This is the upright of a column from which a welding robot hangs on a boom. It stands on a foot plate whose top is 80 mm above the floor, and carries a head flange whose underside is at 2,660 mm. Both are welded on, and gussets brace both ends.

The head flange has bolts on a 650 mm circle, so stay within a circle of 560 mm.

When the robot starts hard, the top is twisted by 2.7 kNm; it may turn no more than 0.12 mrad. The greatest bending moment, at the foot, is 8 kNm. The column with its plates has to stay under a one-tonne hoist's limit, and the plates and gussets take about 530 kg of that. Yearly need: 200. Indoor use, painted.

Twist decides the size, not strength. A round tube is the best section for it and has no weak direction as the robot swings.

At 480 × 12 mm the polar moment is 9.7 × 10⁸ mm⁴. Over the 2,580 mm between the plates, 2.7 kNm turns the top by 0.09 mrad. A 273 × 10 tube would turn nearly seven times as far. Bending at the foot gives only 8 × 10⁶ / 2.0 × 10⁶ = 4 MPa.

The tube weighs about 357 kg, which with the plates makes some 890 kg.

It is S235 pipe, sawn square at both ends so that the plates sit flat for welding. It has no holes or machined seats: the head flange is faced after welding, so the saw's error doesn't reach the boom. Sawn edges are deburred before painting.

The model, in build123d:

```python
"""Column tube."""

import math
from build123d import *

FINE_PITCH = {14: 1, 22: 1.5, 25: 1.5, 36: 1.5}
PITCH = {3: 0.5, 4: 0.7, 5: 0.8, 6: 1, 8: 1.25, 10: 1.5, 12: 1.75, 16: 2, 20: 2.5, **FINE_PITCH}
TAP_DRILL = {3: 2.5, 4: 3.3, 5: 4.2, 6: 5, 8: 6.8, 10: 8.5, 12: 10.2, 16: 14, 20: 17.5, 22: 20.5, 36: 34.5}
LEAD_IN = 0.5


def polar(radius, angle, centre=(0, 0)):
    return centre[0] + radius * math.cos(math.radians(angle)), centre[1] + radius * math.sin(math.radians(angle))


def disc(diameter, centre=(0, 0)):
    return [(*centre, diameter / 2)]


def bearing_to(a, b):
    return math.degrees(math.atan2(b[1] - a[1], b[0] - a[0]))


O = (0, 0)
FLOOR = Location()
COLUMN_D = 480
COLUMN_WALL = 12
COLUMN_FOOT = 80
HEAD_THICK = 40
HEAD_FACE = 2700
COLUMN_TOP = HEAD_FACE - HEAD_THICK
CUT = Mode.SUBTRACT


def spot(axis, point, level):
    u, v = point
    return Vector({"X": (level, u, v), "Y": (u, level, v), "Z": (u, v, level)}[axis])


def along(axis, way=1, point=O, level=0, turn=0):
    """The place of a piece whose z runs along an axis, and whose x is turned that far from the first direction across it."""
    return Plane(spot(axis, point, level), spot(axis, polar(1, turn), 0), spot(axis, O, way)).location


def sketch(axis, level, circles, grow=0):
    """The face inside an outline that runs round these circles, moved outward by grow."""
    circles = [(u, v, r + grow) for u, v, r in circles]
    if len(circles) == 1:
        return Face(Wire.make_circle(circles[0][2], Plane(along(axis, 1, circles[0][:2], level, 10))))
    pairs = list(zip(circles, circles[1:] + circles[:1]))
    normals = [bearing_to(a, b) - math.degrees(math.acos((a[2] - b[2]) / math.dist(a[:2], b[:2]))) for a, b in pairs]
    edges = []
    for (a, b), before, after in zip(pairs, normals[-1:] + normals, normals):
        sweep_angle = (after - before) % 360 - 360 * (a[2] < 0)
        if abs(a[2]) > 1e-6:
            edges.append(Edge.make_three_point_arc(*(spot(axis, polar(a[2], before + sweep_angle * k, a), level) for k in (0, 0.5, 1))))
        edges.append(Edge.make_line(*(spot(axis, polar(c[2], after, c), level) for c in (a, b))))
    return Face(Wire(edges))


def prism(axis, circles, start, end, mode=Mode.ADD, grow=0):
    extrude(sketch(axis, start, circles, grow), amount=abs(end - start), dir=spot(axis, O, math.copysign(1, end - start)), mode=mode)


def revolved(points, place=FLOOR):
    """The solid of a (radius, z) outline about the z of a place."""
    return Solid.revolve(Face(Wire.make_polygon([(r, 0, z) for r, z in points])), 360, Axis.Z).moved(place)


def hole_outline(h):
    """The (radius, z) outline of a hole whose mouth is at z = 0. A blind thread or reamed hole is drilled on below its end; in a jig, the reamer goes down to the twist drill's point."""
    r, floor = h.d / 2, -h.depth
    if h.kind == "countersink":
        return [(0, 0), (r, 0), (0, floor)]
    wall = [(r + LEAD_IN, 0), (r, -LEAD_IN), (r, floor)] if h.kind == "bore" else [(r, 0), (r, floor)]
    if h.jig:
        return [(0, 0), (r, 0), (r, floor - 1), (r - 0.1, floor - 1), (0, floor - 1 - (r - 0.1) * math.tan(math.radians(31)))]
    if h.kind in ("tap", "ream") and not h.through:
        pilot, more = (TAP_DRILL[h.d] / 2, 2 * PITCH[h.d]) if h.kind == "tap" else (r - 0.1, 1)
        return [(0, 0), *wall, (pilot, floor), (pilot, floor - more), (0, floor - more - pilot * math.tan(math.radians(20)))]
    return [(0, 0), *wall, (0, floor)]


def drill(*sets, place=FLOOR):
    for h in sets:
        add([revolved(hole_outline(h), place * along(h.axis, h.way, p, h.mouth, 25)) for p in h.points], mode=CUT)


axis = "Z"
circles = disc(COLUMN_D)
start = COLUMN_FOOT
thick = COLUMN_TOP - COLUMN_FOOT
holes = ()
windows = [disc(COLUMN_D - 2 * COLUMN_WALL)]

with BuildPart() as p:
    prism(axis, circles, start, start + thick)
    for window in windows:
        prism(axis, window, start, start + thick, CUT)
    drill(*holes)

result = p.part
```
